Needed: one piece under the nose of a 180 g line follower, to keep lamplight off its floor detectors and to carry the front on the track.

Datum: floor under the axle; x left, y rear, z up, mm.

- Board underside: z 10.4.
- Eight detectors at y −80.4 and seven lamps at y −83.8, both at 10 pitch about x 0; flanges 4 mm across.
- M3 screws come from above at (±32.5,−73.8), (32.5,−58.6) and (−13.4,−73.5).
- Locating pins, 2 mm, stand 2.4 below the board at (±25,−85.1).
- Socket pins stand 1.4 below it along y −69.5, from x −9 to 37.
- A neighbouring cover forks round the screw at (−32.5,−73.8) with a radius of 4.4.
- The plough's back slopes at 52.8° through y −105.2, z 0.9. From x ±25 its wings bend back by 32.5°; its lowest points, at these bends, are at z 0.75.
- The front rests at y −97 with 0.7 N, and 12 N in a slap. It slides over joints 1 mm high.

Light may reach a detector only by way of the floor, so I print the piece solid in black PETG. It lies on its board face in the printer, with the skid on top.

Each lamp and detector has its own 4.6 mm well, down to z 3.4. A detector's well narrows to 4.0 mm, and a lamp's opens to 6.2 mm to light the floor under both its neighbours. Lamp and detector are √(5² + 3.4²) = 6.05 mm apart, which leaves 0.95 mm of wall at the mouths.

The plate is 4 mm thick, the length of an M3 insert. An arm reaches back to the left rear screw and is grooved 2.2 mm deep under the socket pins. The ear at the right-hand screw has a radius of 4.2 mm, to fit the fork.

The skid is a cone with a 20° ramp up to 1.6 mm, enough for a 1 mm joint. Its tip is rounded to 6 mm. Its front is cut back to stay 0.8 mm off the plough.

The plough comes to a joint before the skid does. With the skid's tip at z 0, the plough would clear the floor by only 0.75 mm at its bends, and strike a 1 mm joint 0.25 mm below its top. So the whole cone is set 0.5 mm lower, with its tip at z −0.5. That lifts the plough's bends by 0.5 × 105/97 = 0.54 mm, to 1.29 mm, which clears the joint by 0.29 mm. It also lifts the wells' mouths by 0.4 mm, to 3.8 mm above the floor.

The part in CadQuery (millimetres):

```python
"""Sensor shade. Black, so that no light passes from a lamp to a detector but by the floor"""

from math import cos, radians, sin, tan
import cadquery as cq

SIDES = (-1, 1)  # right, left
INSERT_D = 4.0  # seat of an M3 heat-set insert
DOWEL_D = 2.0
DOWELS = [(s * 25.0, -85.1) for s in SIDES]
BOARD_T = 1.6
BOARD_TOP = 12.0
BOARD_BOTTOM = BOARD_TOP - BOARD_T
PIN_PITCH = 2.54
EYE_Y, LAMP_Y, LINE_PITCH, EYES = -80.4, -83.8, 10.0, 8  # a row of detectors, and a lamp ahead of each gap
SHEET_T = 1.5
SLOPE = 52.8
EDGE_Y, EDGE_Z = -106.4, 1.8  # lower edge of the centre facet
PLOUGH_AT = cq.Location((0, EDGE_Y, EDGE_Z), (SLOPE, 0, 0))
BLOCK_X = 39.2
FLANGE_REAR = -55.4
SCREW_X, SCREW_FRONT, SCREW_PITCH = 32.5, -73.8, 15.2  # the pitch suits a sensor board that the right-hand pair of screws also holds
SCREW_REAR = SCREW_FRONT + SCREW_PITCH
STACK_SCREWS = [(s * SCREW_X, y) for y in (SCREW_FRONT, SCREW_REAR) for s in SIDES]
MIDDLE_SCREW = (-13.4, -73.5)
SHADE_T, SHADE_ARM_X, SHADE_REAR, SHADE_EAR_R = 4.0, 28.0, -77.0, 4.2
SHADE_NOSE = [(BLOCK_X, -84.5), (25.0, -96.0)]
MASK_Z, MASK_OUTLINE = 3.4, [(38.5, SHADE_REAR), (38.5, -83.5), (33.0, -88.0)]
WELL_D, EYE_MOUTH, LAMP_MOUTH = 4.6, 4.0, 6.2  # wells take the 4 mm flange of a 3 mm lamp; a lamp's well opens toward the floor under both its detectors
SKID_Y, SKID_Z, SKID_R, SKID_TIP_R, SKID_RAMP = -97.0, -0.5, 5.5, 6.0, 20.0  # the tip lies low, to lift the plough over a 1 mm joint; the ramp rises to 1.6 above the tip
MCU_XY, MCU_PINS, MCU_ROWS = (13.8, -56.8), 19, 25.4
MCU_SOCKETS = [(MCU_XY[0], MCU_XY[1] + s * MCU_ROWS / 2) for s in SIDES]


def row(count, pitch):
    """Places along a line, evenly spaced about its middle."""
    return [(k - (count - 1) / 2) * pitch for k in range(count)]


EYE_PLACES = [(x, EYE_Y) for x in row(EYES, LINE_PITCH)]
LAMP_PLACES = [(x, LAMP_Y) for x in row(EYES - 1, LINE_PITCH)]


def both_sides(half):
    """An outline from its left half."""
    return half + [(-x, y) for x, y in reversed(half)]


SHADE_INSERTS = [*STACK_SCREWS[:2], STACK_SCREWS[3], MIDDLE_SCREW]

underside, ramp = BOARD_BOTTOM - SHADE_T, radians(SKID_RAMP)
top = cq.Workplane("XY", origin=(0, 0, BOARD_BOTTOM))
bottom = cq.Workplane(cq.Plane(origin=(0, 0, underside), xDir=(1, 0, 0), normal=(0, 0, -1)))

nose = both_sides(SHADE_NOSE)
arm = [(SHADE_ARM_X, SHADE_REAR), (SHADE_ARM_X, FLANGE_REAR + 0.6), (BLOCK_X, FLANGE_REAR + 0.6)]
shade = (
    cq.Workplane("XY", origin=(0, 0, underside))
    .polyline([(-BLOCK_X, SHADE_REAR), *arm, *nose])
    .close()
    .extrude(SHADE_T)
    .edges("|Z")
    .fillet(1.5)
)
for x, y in (STACK_SCREWS[0], MIDDLE_SCREW):
    ear = (
        cq.Workplane("XY", origin=(x, y, underside))
        .circle(SHADE_EAR_R)
        .extrude(SHADE_T)
    )
    neck = (
        cq.Workplane("XY", origin=(x, (y + SHADE_REAR) / 2, underside))
        .rect(2 * SHADE_EAR_R, y - SHADE_REAR)
        .extrude(SHADE_T)
    )
    shade = shade.union(ear.union(neck))

# Mask with a closed well for each lamp and detector
mask = (
    cq.Workplane("XY", origin=(0, 0, MASK_Z))
    .polyline(both_sides(MASK_OUTLINE))
    .close()
    .extrude(underside - MASK_Z)
    .edges("|Z")
    .fillet(1.5)
)
shade = (
    shade.union(mask)
    .copyWorkplane(top)
    .pushPoints(EYE_PLACES + LAMP_PLACES)
    .cskHole(WELL_D, WELL_D + 0.6, 90, depth=SHADE_T)
)
for places, mouth in ((EYE_PLACES, EYE_MOUTH), (LAMP_PLACES, LAMP_MOUTH)):
    cone = cq.Solid.makeCone(mouth / 2, WELL_D / 2, underside - MASK_Z)
    shade = shade.cut(
        cq.Workplane("XY", origin=(0, 0, MASK_Z))
        .pushPoints(places)
        .eachpoint(lambda loc: cone.moved(loc), True)
    )

# Skid: a flat cone with a domed tip, cut back to clear the plough
r, h = SKID_TIP_R * sin(ramp), SKID_Z + SKID_TIP_R * (1 - cos(ramp))
skid = (
    cq.Workplane("YZ")
    .moveTo(SKID_Y, SKID_Z)
    .lineTo(SKID_Y, BOARD_BOTTOM)
    .lineTo(SKID_Y + SKID_R, BOARD_BOTTOM)
    .lineTo(SKID_Y + SKID_R, h + (SKID_R - r) * tan(ramp))
    .lineTo(SKID_Y + r, h)
    .threePointArc(
        (SKID_Y + SKID_TIP_R * sin(ramp / 2), SKID_Z + SKID_TIP_R * (1 - cos(ramp / 2))),
        (SKID_Y, SKID_Z),
    )
    .close()
    .revolve(360, (SKID_Y, 0), (SKID_Y, 1))
)
plough_room = (
    cq.Workplane(cq.Plane(PLOUGH_AT))
    .workplane(offset=-SHEET_T - 0.8)
    .rect(100, 100)
    .extrude(20)
)
shade = shade.union(skid.cut(plough_room))

# Groove under the controller socket's pins
shade = (
    shade.copyWorkplane(top)
    .pushPoints([MCU_SOCKETS[0]])
    .slot2D(MCU_PINS * PIN_PITCH, 2.4)
    .cutBlind(-2.2)
)

# Seats for heat-set inserts, from below, where y runs the other way
shade = (
    shade.copyWorkplane(bottom)
    .pushPoints([(x, -y) for x, y in SHADE_INSERTS])
    .cskHole(INSERT_D, INSERT_D + 0.6, 90, depth=SHADE_T)
)
shade = shade.copyWorkplane(top).pushPoints(DOWELS).hole(DOWEL_D + 0.4, SHADE_T - 1)

result = shade
```
